On the drive screw of a small slide, the motor's rotor, a spacer and two bearing inner rings are stacked against a shoulder. This part clamps the stack and must not work loose.

The journal is threaded M8 x 1. From the rotor's clamping face, taken as z 0, the thread runs on to z 7.5, where the next bearing begins; that bearing must not be touched. The rotor's face lies in a recess of 21 mm diameter and 1.5 mm depth, and a tool has to get in. Clamping force wanted: about 1.5 kN. The shaft turns at up to 3,230 rpm and reverses constantly with up to 0.59 N m. We build 1,500 slides a year.

Reversing torque is what loosens a nut here, so it needs both a firm pull-up and a positive lock. A tightening torque of 2.5 N m gives about 2.5 / (0.2 x 0.008) = 1.6 kN.

I use C45 hexagon bar, 14 mm across flats. The flats come with the stock, and the corners measure 16.2 mm, which leaves room for a thin socket in the 21 mm recess. At 7 mm long the nut has seven turns of thread and stays 0.5 mm short of the bearing.

A radial M3 hole at mid-length takes a locking set screw. It is drilled first. The nut is then faced and tapped in one chucking, so the clamping face is square to the thread and doesn't bend the journal. Both ends are chamfered, and the nut is blackened.

The part in CadQuery (millimetres):

```python
"""Lock nut. M8 x 1, with a set screw."""

import math
import cadquery as cq

FIXED_BORE = 8
LOCK_AF = 14
LOCK_L = 7

corner, flat = LOCK_AF / math.sqrt(3), LOCK_AF / 2 - 0.5
drop = (corner - flat) * math.tan(math.radians(30))

chamfered = (
    cq.Workplane("XZ")
    .polyline([
        (0, 0),
        (flat, 0),
        (corner, drop),
        (corner + 1, drop),
        (corner + 1, LOCK_L - drop),
        (corner, LOCK_L - drop),
        (flat, LOCK_L),
        (0, LOCK_L),
    ])
    .close()
    .revolve(360, (0, 0, 0), (0, 1, 0))
)
set_screw = cq.Workplane("XZ", origin=(0, 0, LOCK_L / 2)).circle(3 / 2).extrude(-LOCK_AF / 2)

result = (
    cq.Workplane("XY")
    .polygon(6, 2 * corner)
    .extrude(LOCK_L)
    .intersect(chamfered)
    .faces(">Z")
    .workplane(origin=(0, 0, LOCK_L))
    .hole(FIXED_BORE)
    .cut(set_screw)
)
```
